Two a year of this arm join a rover's left wheels to its frame. From its pivot on the inner face (x back, y up, z out, mm), the rear wheel's axle is at (104, −41), a bogie's pivot at (−50, −13) and a levelling link's M3 screw at (0, 31); the arm is clamped to a 4.97 spigot with a 14 flange, and a fixed 3 pin, 10 from the pivot, 4° behind the vertical at mid-swing and 2.5 deep, stops it after 21° each way. The bogie's 7.95 journal has 9.2 between flange and clip, its plate starts at z 10.1 with a 130° stop groove of radius 10, 3.2 deep, below the pivot, for ±35°, and it brings 17 N at z 51; the warm gearmotor, 22.4 wide, lies toward the pivot, with a 5.4 shaft stub, a tab 8 off the arm screwed 14 beyond the axle, and two holes of 3 diameter 20.6 before it, ±8.75, and six leads need tying near (−27, −1).

I make it a flat plate, 5 mm thick, with arms 24 mm wide to back the 22.4 mm motor. PETG stands the motor's warmth better than PLA. It prints on its inner face, with all bosses up.

The bogie's overhung load twists the short arm: 17 N x 48 mm = 0.82 N m, about 5 MPa in the plain arm. The tunnel for the leads' tie raises that locally.

The bogie's journal needs more than the plate's thickness, so a boss 4 mm high makes the reamed bore 9 mm long. On it stands a 60° lug, 3.6 mm high, which stops the bogie. For the arm's own stop a curved pocket, 3.2 mm deep, takes the frame's pin and leaves 1.8 mm of plate.

At the motor, two 2.7 mm pegs take the torque, a boss 8 mm high supports the nose tab, and a 7.5 mm hole clears the shaft. A tapering horn rises to the link's screw.

The part in FreeCAD (millimetres):

```python
"""Left rocker."""

import FreeCAD as App
import Part
from FreeCAD import Vector
from math import acos, asin, atan2, cos, degrees, hypot, radians, sin

UP = Vector(0, 0, 1)
M3_SNUG = 3.2
M25_SNUG = 2.7
LEAD_IN = 0.4
SLIP = 0.2  # between printed pieces that are screwed together
AXLE_BORE = 8
BEARING_L = 9
AXLE_PLAY = 0.2
SPIGOT_BORE = 5
FLANGE_T = 1
STOP_R, STOP_W, STOP_REACH, LUG_HALF = 10, 3, 2.5, 30  # travel stops: a pin for each rocker, a lug for each bogie
POCKET_W = 3.8
POCKET_DEPTH = 3.2
ROCKER_SWING = 21
STAND_OFF = FLANGE_T + AXLE_PLAY / 2
PLATE_T, ARM_W, ARM_PAST = 5, 24, 6
REAR_AXLE, BOGIE_PIVOT = (104, -41), (-50, -13)
HORN, HORN_ROOT, HORN_TIP_Z, HORN_TIP_R = 31, (11.5, 7), 35.5, 2.5
BOSS_D, BOSS_H = 2 * STOP_R + STOP_W, BEARING_L - PLATE_T  # carries the bogie's axle and spaces it from the rocker
SHAFT_HOLE, TAB_BOSS_D = 7.5, 7
DOWEL_D, DOWEL_H = 2.7, 3  # pegs in the gearmotor's two mounting holes
ANCHOR_AT = (-27, -1)
ANCHOR_R = 2.1
ANCHOR_DEPTH = 3.5
CASE_T = 18.6
CASE_NOSE = -11.2
CASE_MID = CASE_T / 2
TAB_X = -14
TAB_T = 2.6
MOUNT_X, MOUNT_Y = 20.6, 8.75
TIE_W = 2.5
BAND_PLAY = 0.6
TRIM = 4


def polar(r, angle):
    return r * cos(radians(angle)), r * sin(radians(angle))


def turned(profile):
    """Revolves an outline of (radius, z) about Z."""
    points = [Vector(r, 0, z) for r, z in profile]
    outline = Part.Face(Part.makePolygon(points + points[:1]))
    return outline.revolve(Vector(0, 0, 0), UP, 360)


def sector(width, middle, half, height):
    """A piece of a ring about the origin, on the travel stops' radius."""
    radii = (STOP_R - width / 2, STOP_R + width / 2)
    ring = Part.makeCylinder(radii[1], height).cut(Part.makeCylinder(radii[0], height))
    points = [Vector(0, 0, 0)] + [Vector(*polar(3 * radii[1], middle + k * half)) for k in (-1, 0, 1)]
    wedge = Part.Face(Part.makePolygon(points + points[:1])).extrude(UP * height)
    return ring.common(wedge)


def bore(d, thickness, at=(0, 0)):
    """A through bore with a lead-in at both mouths."""
    r = d / 2
    tool = turned([(0, 0), (r + LEAD_IN, 0), (r, LEAD_IN), (r, thickness - LEAD_IN), (r + LEAD_IN, thickness), (0, thickness)])
    return tool.translated(Vector(*at))


def arm(end):
    """A round-ended arm from the pivot to this centre."""
    r, length = ARM_W / 2, end.Length
    outline = Part.Wire([
        Part.LineSegment(Vector(0, -r, 0), Vector(length, -r, 0)).toShape(),
        Part.Arc(Vector(length, -r, 0), Vector(length + r, 0, 0), Vector(length, r, 0)).toShape(),
        Part.LineSegment(Vector(length, r, 0), Vector(0, r, 0)).toShape(),
        Part.Arc(Vector(0, r, 0), Vector(-r, 0, 0), Vector(0, -r, 0)).toShape(),
    ])
    solid = Part.Face(outline).extrude(UP * PLATE_T)
    return solid.rotated(Vector(0, 0, 0), UP, degrees(atan2(end.y, end.x)))


def past(axle, by):
    """The point so far beyond an axle, along its arm."""
    centre = Vector(*axle)
    return centre * (1 + by / centre.Length)


def motor_seat(body, axle):
    """A hole for the shaft's idle end, a boss under the gearmotor's nose tab, and two pegs that take its torque."""
    dowel = turned([(0, 0), (DOWEL_D / 2, 0), (DOWEL_D / 2, DOWEL_H - LEAD_IN), (DOWEL_D / 2 - LEAD_IN, DOWEL_H), (0, DOWEL_H)])
    place = App.Placement(Vector(*axle), App.Rotation(UP, degrees(atan2(-axle[1], -axle[0])))).toMatrix()
    tab = Part.makeCylinder(TAB_BOSS_D / 2, CASE_MID - TAB_T / 2, Vector(TAB_X, 0, PLATE_T))
    case = Part.makeBox(SLIP - CASE_NOSE, 2 * TAB_BOSS_D, CASE_MID, Vector(CASE_NOSE - SLIP, -TAB_BOSS_D, PLATE_T))
    screw = Part.makeCylinder(M25_SNUG / 2, PLATE_T + CASE_MID, Vector(TAB_X, 0, 0))
    added = [tab.cut(case)] + [dowel.translated(Vector(MOUNT_X, k * MOUNT_Y, PLATE_T)) for k in (-1, 1)]
    body = body.multiFuse([s.transformed(place) for s in added])
    body = body.cut(screw.transformed(place))
    return body.cut(bore(SHAFT_HOLE, PLATE_T, axle))


tip = degrees(atan2(HORN_ROOT[1] - HORN_TIP_Z, HORN_ROOT[0]) + acos(HORN_TIP_R / hypot(HORN_ROOT[0], HORN_ROOT[1] - HORN_TIP_Z)))
tip_x, tip_z = polar(HORN_TIP_R, tip)
pin_half = degrees(asin(STOP_W / 2 / STOP_R))

root_right, root_left = Vector(*HORN_ROOT), Vector(-HORN_ROOT[0], HORN_ROOT[1])
tip_right, tip_left = Vector(tip_x, HORN_TIP_Z + tip_z), Vector(-tip_x, HORN_TIP_Z + tip_z)
horn = Part.Face(Part.Wire([
    Part.LineSegment(root_right, tip_right).toShape(),
    Part.Arc(tip_right, Vector(0, HORN_TIP_Z + HORN_TIP_R), tip_left).toShape(),
    Part.LineSegment(tip_left, root_left).toShape(),
    Part.LineSegment(root_left, root_right).toShape(),
])).extrude(UP * PLATE_T)

rocker = arm(past(REAR_AXLE, ARM_PAST)).multiFuse([arm(Vector(*BOGIE_PIVOT)), horn]).removeSplitter()
rims = [e for e in rocker.Edges if abs(e.CenterOfMass.z - PLATE_T / 2) > PLATE_T / 4]
rocker = rocker.makeChamfer(LEAD_IN, rims)
rocker = motor_seat(rocker, REAR_AXLE)
rocker = rocker.cut(bore(SPIGOT_BORE, PLATE_T))
rocker = rocker.cut(sector(POCKET_W, 90 - TRIM, pin_half + ROCKER_SWING, POCKET_DEPTH))

boss = Part.makeCylinder(BOSS_D / 2, BOSS_H, Vector(*BOGIE_PIVOT, PLATE_T))
lug = sector(STOP_W, -90, LUG_HALF, STAND_OFF + STOP_REACH).translated(Vector(*BOGIE_PIVOT, BEARING_L))
rocker = rocker.fuse(boss).fuse(lug).removeSplitter()
rocker = rocker.cut(bore(AXLE_BORE, BEARING_L, BOGIE_PIVOT))

# tunnel for the leads' tie
tunnel_w = TIE_W + BAND_PLAY
tunnel_at = Vector(ANCHOR_AT[0] - tunnel_w / 2, ANCHOR_AT[1], 0)
tunnel = Part.makeCylinder(ANCHOR_DEPTH, tunnel_w, tunnel_at, Vector(1, 0, 0))
tunnel = tunnel.cut(Part.makeCylinder(ANCHOR_R, tunnel_w, tunnel_at, Vector(1, 0, 0)))
rocker = rocker.cut(tunnel)
rocker = rocker.cut(Part.makeCylinder(M3_SNUG / 2, PLATE_T, Vector(0, HORN, 0)))

result = rocker.removeSplitter()
Part.show(result)
```
